One tray a vehicle, 40 a year, carries the electronics in a dry tube of 79.4 mm bore. From the tube's centre (x across, y aft, z up), it lies on six M3 posts at z = −9, x = ±19, y = −112, 0, 146, and screws to an end cap's inner face at y = 203 by M3 threads at x = ±7, z = −18.5; the cap's recess is 70 mm across from y = 188. Pressed-in standoffs, 4.2 mm, go at x = ±29, y = −82, −39; x = ±4.5, ±30.5, y = 16, 44; x = ±8, ±31, y = −170.5, −119.5; (±24.5, −173.5), (0, −144) and (0, −151). A rack has M3 screws at (0, 106) and (0, 126). Clamp feet 6 × 14 mm pass at (0, −120) and (0, 148), and leads in 10 mm grommets at (±8.5, 1), (±27.5, 1), (27.5, −103), (±23, 92) and (11, 176). Lifted by the cap, it holds 15 N, centred 190 mm away.

Some forty holes in one plane and a single flange make this a sheet part: laser-cut in one pass and bent once. 5052-H32 bends without cracking and takes self-clinching standoffs. At 2 mm it also suits the grommets.

The flat is 72 mm wide, which leaves about 2.7 mm to the bore at its height. It narrows to 38 mm at y = 184, ahead of the cap's recess. There a tab turns down with a 2 mm inner radius and lies flat on the cap. Slots of 7 × 15 mm let the clamp's feet through with 0.5 mm all round.

Self-clinching standoffs of this size want about 6 mm from centre to edge. With the front edge at y = −177, the two at (±24.5, −173.5) would have 3.5 mm, so the edge would bulge and they would grip badly: it lies at y = −180, which gives 6.5 mm. The others near an edge, slot or hole have 4.5 to 5.5 mm, and are pressed in with that edge backed.

Two grommets leave the brief's places. At (±27.5, 1) their 13 mm lips would overlap the 5.5 mm hexagon posts at (±19, 0) by up to 1.1 mm: these two holes lie at y = 6, which clears the posts by 0.7 mm. The wiring's designer is asked to bring their leads up 5 mm further aft, and to hang the nose's earth lead, which passes 0.5 mm ahead of the tray's front edge, 1 mm further forward.

The hard case is the bench, when someone lifts the lot by its cap. 15 N at 190 mm is 2.85 N m. Across the two screw holes the tab has 31.2 mm left: 2850 / (31.2 · 2² / 6) = 137 MPa. That is below yield, at roughly 160 MPa, but not by much, so the fitter should support the far end.

CAD program (build123d, mm):

```python
"""Tray."""

from build123d import *

HULL_END = 203
SOCKET_X = 11
CLEAR = {2: 2.4, 2.5: 2.9, 3: 3.4, 4: 4.5, 6: 6.6, 12: 13.5}  # ISO 273 medium
BED_TOP = -29
POST_X = 19
POST_YS = (-112, 0, 146)
POST_H = 20
EARTH_POST_Y = -151
BRIDGE_L = 282
BRIDGE_Y = 14
BRIDGE_T = 6
BRIDGE_LEG = 14
TRAY_Z, TRAY_T, TRAY_W, TRAY_FRONT, TRAY_REAR, TRAY_BEND = BED_TOP + POST_H, 2, 72, -180, 184, 2  # the front edge lies 6.5 from the nearest standoffs
TRAY_TAB_W, TRAY_TAB_TO, TRAY_SCREW = 38, -23, (7, -18.5)
GROMMET_X = 27.5
SUPPLY_X = 8.5
GROMMET_Y = 1
OUTER_GROMMET_Y = 6  # the lips of the outer pair pass the posts by 0.7
CARRIER_Y = -103
TETHER_Y = 176
GROMMET_HOLE = 10
BRAKE_GROMMET = (23, 92)
STANDOFF_L = 8
STANDOFF_D = 4.2
BOARD_Z = TRAY_Z + STANDOFF_L
RACK_Y = 116
RACK_SCREW_Y = 10
POWER_AT = (17.5, 44)
POWER_HOLES = ((-13, -28), (13, -28), (-13, 0), (13, 0))
CONTROL_Y = -50
CONTROL_HOLES = ((-29, -32), (29, -32), (-29, 11), (29, 11))
MODULE_AT = (19.5, -145)
MODULE_HOLES = ((-11.5, -25.5), (11.5, -25.5), (-11.5, 25.5), (11.5, 25.5))
FILTER_Y = -158
FILTER_HOLES = ((-24.5, -15.5), (24.5, -15.5), (0, 14))
SIDES = (1, -1)
Y = Vector(0, 1, 0)
LOW = (Align.CENTER, Align.CENTER, Align.MIN)


def at(origin, z, x=None):
    """A place with its z axis along z."""
    return Plane(origin=origin, x_dir=x, z_dir=z).location


def pin(start, way, d, length, mode=Mode.ADD):
    with Locations(at(start, way)):
        Cylinder(d / 2, length, align=LOW, mode=mode)


def hole(start, way, d, depth):
    pin(start, way, d, depth, Mode.SUBTRACT)


def block(xs, ys, zs, mode=Mode.ADD, place=Location()):
    """A box between pairs of x, y and z."""
    with Locations(place * Pos(*(sum(pair) / 2 for pair in (xs, ys, zs)))):
        Box(*(abs(b - a) for a, b in (xs, ys, zs)), mode=mode)


POSTS = [(s * POST_X, y) for y in POST_YS for s in SIDES]
RACK_SCREWS = [(0, RACK_Y + e * RACK_SCREW_Y) for e in SIDES]
POWER_PLACES = [Pos(s * POWER_AT[0], POWER_AT[1], BOARD_Z) for s in SIDES]
CONTROL_PLACE = Pos(0, CONTROL_Y, BOARD_Z)
MODEM_PLACE, COMPUTER_PLACE = (Pos(s * MODULE_AT[0], MODULE_AT[1], BOARD_Z) for s in SIDES)
STANDOFFS = [(place.position.X + x, place.position.Y + y) for place, holes in [*[(p, POWER_HOLES) for p in POWER_PLACES], (CONTROL_PLACE, CONTROL_HOLES), (MODEM_PLACE, MODULE_HOLES), (COMPUTER_PLACE, MODULE_HOLES)] for x, y in holes]
FILTER_STANDOFFS = [(x, FILTER_Y + y) for x, y in FILTER_HOLES]
BRIDGE_FEET = [(0, BRIDGE_Y + e * (BRIDGE_L - BRIDGE_LEG) / 2) for e in SIDES]
GROMMETS = [*[(s * x, y) for x, y in ((GROMMET_X, OUTER_GROMMET_Y), (SUPPLY_X, GROMMET_Y)) for s in SIDES], (GROMMET_X, CARRIER_Y), (SOCKET_X, TETHER_Y), *[(s * BRAKE_GROMMET[0], BRAKE_GROMMET[1]) for s in SIDES]]
TRAY_BEND_Y = HULL_END - TRAY_T - TRAY_BEND


def tray_outline(tab_to):
    """The flat of the tray, with its tab drawn out to tab_to."""
    half = [(TRAY_W / 2, TRAY_FRONT), (TRAY_W / 2, TRAY_REAR), (TRAY_TAB_W / 2, TRAY_REAR), (TRAY_TAB_W / 2, tab_to)]
    with BuildSketch() as outline:
        Polygon(*half, *[(-x, y) for x, y in half[::-1]], align=None)
        fillet(outline.vertices().filter_by_position(Axis.Y, TRAY_FRONT - 1, TRAY_REAR + 1), 3)
        with Locations(*BRIDGE_FEET):
            RectangleRounded(BRIDGE_T + 1, BRIDGE_LEG + 1, 0.5, mode=Mode.SUBTRACT)
        with Locations(*GROMMETS):
            Circle(GROMMET_HOLE / 2, mode=Mode.SUBTRACT)
        with Locations(*STANDOFFS, *FILTER_STANDOFFS, (0, EARTH_POST_Y)):
            Circle(STANDOFF_D / 2, mode=Mode.SUBTRACT)
        with Locations(*POSTS, *RACK_SCREWS):
            Circle(CLEAR[3] / 2, mode=Mode.SUBTRACT)
    return outline.sketch


with BuildPart() as tray:
    extrude(Pos(0, 0, TRAY_Z) * tray_outline(TRAY_BEND_Y), TRAY_T)
    with BuildSketch(Plane.YZ):
        with Locations((TRAY_BEND_Y, TRAY_Z - TRAY_BEND)):
            Circle(TRAY_BEND + TRAY_T)
            Circle(TRAY_BEND, mode=Mode.SUBTRACT)
            Rectangle(10, 10, align=Align.MIN, mode=Mode.INTERSECT)
    extrude(amount=TRAY_TAB_W / 2, both=True)
    block((-TRAY_TAB_W / 2, TRAY_TAB_W / 2), (HULL_END - TRAY_T, HULL_END), (TRAY_TAB_TO, TRAY_Z - TRAY_BEND))
    for s in SIDES:
        hole((s * TRAY_SCREW[0], HULL_END, TRAY_SCREW[1]), -Y, CLEAR[3], TRAY_T)

result = tray.part
```
